A small DC motor turns at 8,000 rpm and has to drive an engraving spindle at 12,000 rpm by a round belt, 2.5 mm thick. The spindle's pulley measures 20 mm at the belt's middle. Design the motor's pulley.

Take heights from the motor's mounting face. The shaft is 3.175 mm thick and ends at 15, with a flat 0.4 mm deep from 4.5 upward. The belt runs at 12.5. Round the shaft stand a 13 mm boss, 4 high, and two screw heads, 5.7 mm across and 4.7 high, on a radius of 12.5 mm. The cover leaves a radius of 18 mm and a height of 16.7.

The torque is 0.045 N m in steady running and can reach 0.165 N m before the belt slips. The pulley must come off with a hex key for a motor change. Quantity: 300 a year.

The speeds ask for 20 x 12,000 / 8,000 = 30 mm at the belt's middle. The rim is 31 mm across and 5 mm wide. Its round-bottomed groove is 3 mm wide with a floor at 27.5 mm, so the belt sits on the floor and doesn't wedge.

Turned aluminium is light on a thin shaft. Bore and groove are cut in one chucking, because a groove that runs out would shake the belt 8,000 times a minute. The bore is 3.195 mm.

Below the rim a 15 mm hub gives the M3 set screw almost 6 mm of thread. The screw sits at height 7.5 and bears on the shaft's flat. The hub ends 0.8 mm above the motor's boss, and the rim starts at 10, well over the screw heads. The top is level with the shaft's end.

CAD program (FreeCAD, mm):

```python
"""Motor pulley. z = 0 is SPINDLE_TOP, 3 mm above the motor's mounting face."""

import FreeCAD as App
import Part
from FreeCAD import Vector

SLIDE_H = 60
COLLAR_H = 3
SPINDLE_TOP = SLIDE_H + COLLAR_H
PULLEY_H = 12
PULLEY_SCREW_Z = 4.5
BELT_Z = 72.5
BELT_D = 2.5
BELT_GROOVE = 3
MOTOR_PULLEY_D = 30
HUB_D, HUB_TOP, HUB_Z = 15, 7, 1.8
DC_SHAFT = 3.175


def rod(d, z0, z1):
    return Part.makeCylinder(d / 2, z1 - z0, Vector(0, 0, z0))


pitch_d = MOTOR_PULLEY_D
bore = DC_SHAFT + 0.02
foot = HUB_Z

groove_z, rim_d = BELT_Z - SPINDLE_TOP, pitch_d + 1
wheel = rod(HUB_D, HUB_Z, HUB_TOP).fuse(rod(rim_d, HUB_TOP, PULLEY_H)).removeSplitter()

# round-bottomed belt groove, open at the rim
groove_r = BELT_GROOVE / 2
groove_x = (pitch_d - BELT_D + BELT_GROOVE) / 2
low = Vector(groove_x, 0, groove_z - groove_r)
high = Vector(groove_x, 0, groove_z + groove_r)
low_out = low + Vector(2, 0, 0)
high_out = high + Vector(2, 0, 0)
profile = Part.Wire([
    Part.Arc(low, Vector(groove_x - groove_r, 0, groove_z), high).toShape(),
    Part.LineSegment(high, high_out).toShape(),
    Part.LineSegment(high_out, low_out).toShape(),
    Part.LineSegment(low_out, low).toShape(),
])
groove = Part.Face(profile).revolve(Vector(0, 0, 0), Vector(0, 0, 1), 360)
wheel = wheel.cut(groove)

wheel = wheel.cut(rod(bore, foot, PULLEY_H))
screw = Part.makeCylinder(3 / 2, HUB_D / 2, Vector(-HUB_D / 2, 0, PULLEY_SCREW_Z), Vector(1, 0, 0))
wheel = wheel.cut(screw)

result = wheel
Part.show(result)
```
